The fork carriage of a 1,500 kg stacker has two level bars on which standard forks hang. This is the lower one. Heights are from its lower edge, and sideways sizes from its middle.

- Forks: ISO 2328 class 2B. Their lower hooks grip a lip 16 mm thick and 13 mm high, with a flank of 20°.
- The two forks, 122 mm wide, can be set up to 662 mm over their outsides. The backrest's legs, which end above the bar at a height of 138 mm, leave 684 mm between them.
- With 750 kg on each fork at 500 mm, the fork's back presses the bar rearward with about 10 kN, at up to 270 mm from the middle.
- Two upright plates, welded on behind, support it; their outer faces lie at 183 mm.
- A camera sits on the front face, centred at 38 mm, with two 4.5 mm holes 96 mm apart.
- Hands come near the ends when forks are moved.
- 200 a year.

Flat bar in S355, 38.1 x 101.6 mm, welds straight to the plates and is stiff enough. A fork at 270 mm overhangs its plate by 87 mm, so 10 kN bends the bar with 870 N m. Counting only the 88.6 mm above the lip, the modulus is 88.6 x 38.1² / 6 = 21,400 mm³ and the stress about 41 MPa.

The bar is sawn to 680 mm. That carries the forks at their widest, with 9 mm over at each end, and doesn't stand out past the backrest's legs above it.

Only the lip needs milling. It leaves 16 mm of thickness at the lower edge, and its flank, cut with the bar on an angle plate, meets 20.7 mm at a height of 13. Two M4 holes, 12 mm deep, take the camera. The edges of both ends are broken by 0.4 mm.

The model, in build123d:

```python
"""Lower bar."""

from functools import cache
from math import radians, sin, tan
from build123d import *

T38 = 38.1
EDGE_BREAK = 0.4  # on the cut edges that a hand meets
PITCH = {3: 0.5, 4: 0.7, 5: 0.8, 6: 1, 8: 1.25, 10: 1.5, 12: 1.75, 16: 2}
BAR_H = 101.6
BAR_HALF = 340
BAR_LOW = 152
LIP = (16, 13)
LIP_ANGLE = 20
LIP_FOOT = LIP[0] + LIP[1] * tan(radians(LIP_ANGLE))
CAMERA_SCREWS = (96, 0)
CAMERA_Z = 190
LEFTWARD = Location(Plane.XZ)
SIDES = (-1, 1)
CUT = Mode.SUBTRACT


def grid(dx, dy):
    """The corners of a screw pattern; two points if one side is 0."""
    return sorted({(i * dx / 2 + 0, j * dy / 2 + 0) for i in SIDES for j in SIDES})


def on(place, points, z=0):
    """The points as places on a face."""
    return [place * Pos(x, y, z) for x, y in points]


def outline(*corners):
    """A face through corners (x, y) or (x, y, radius)."""
    points, path = [Vector(*c[:2]) for c in corners], []
    for k, corner in enumerate(corners):
        p = points[k]
        if len(corner) > 2 and corner[2]:
            a, b = (points[k - 1] - p).normalized(), (points[(k + 1) % len(points)] - p).normalized()
            half = radians(a.get_angle(b)) / 2
            run = corner[2] / tan(half)
            path.append((p + a * run, p + (a + b).normalized() * (corner[2] / sin(half) - corner[2]), p + b * run))
        else:
            path.append((p, None, p))
    edges = []
    for (start, middle, end), following in zip(path, path[1:] + path[:1]):
        if middle is not None:
            edges.append(Edge.make_three_point_arc(start, middle, end))
        if (following[0] - end).length > 1e-6:
            edges.append(Edge.make_line(end, following[0]))
    face = Face(Wire(edges))
    return face if face.normal_at().Z > 0 else -face


def lathe_profile(*points):
    """Half a section through (diameter, z), to revolve about z."""
    return Plane.XZ * outline(*[(p[0] / 2, *p[1:]) for p in points])


def break_ends(bar, axis, ends=(0, -1)):
    """Chamfers a bar's sawn ends: 0 is the first along the axis, -1 the last."""
    chamfer([edge for end in ends for edge in bar.faces().sort_by(axis)[end].edges()], EDGE_BREAK)


def tap(d, places, depth, pitch=None):
    """Blind tapped holes, drilled three pitches deeper; gives their threads."""
    pitch = pitch or PITCH[d]
    core, end = round(d - pitch + 0.01, 1), depth + 3 * pitch
    tool = Solid.revolve(lathe_profile((0, 0), (d, 0), (d, -depth), (core, -depth), (core, -end), (0, -end - 0.3 * core)), 360, Axis.Z)
    with Locations(*places):
        add(tool, mode=CUT)
    return [thread(d, place, depth, pitch) for place in places]


def thread(d, place, length, pitch=None, male=False):
    """A thread that runs from the place against its z."""
    ends = [[round(v, 3) for v in p.position] for p in (place, place * Pos(0, 0, -length))]
    return {"male": male, "d": d, "pitch": pitch or PITCH[d], "from": ends[0], "to": ends[1]}


BAR_FRONT = LEFTWARD  # a bar lies along x with its front face on y = 0


@cache
def make_lower_bar():
    with BuildPart() as part:
        with BuildSketch(Plane.YZ):
            add(outline((0, 0), (LIP[0], 0), (LIP_FOOT, LIP[1]), (T38, LIP[1]), (T38, BAR_H), (0, BAR_H)))
        extrude(amount=BAR_HALF, both=True)
        break_ends(part, Axis.X)
        tap(4, on(BAR_FRONT * Pos(0, CAMERA_Z - BAR_LOW), grid(*CAMERA_SCREWS)), 12)
    return part.part


result = make_lower_bar()
```
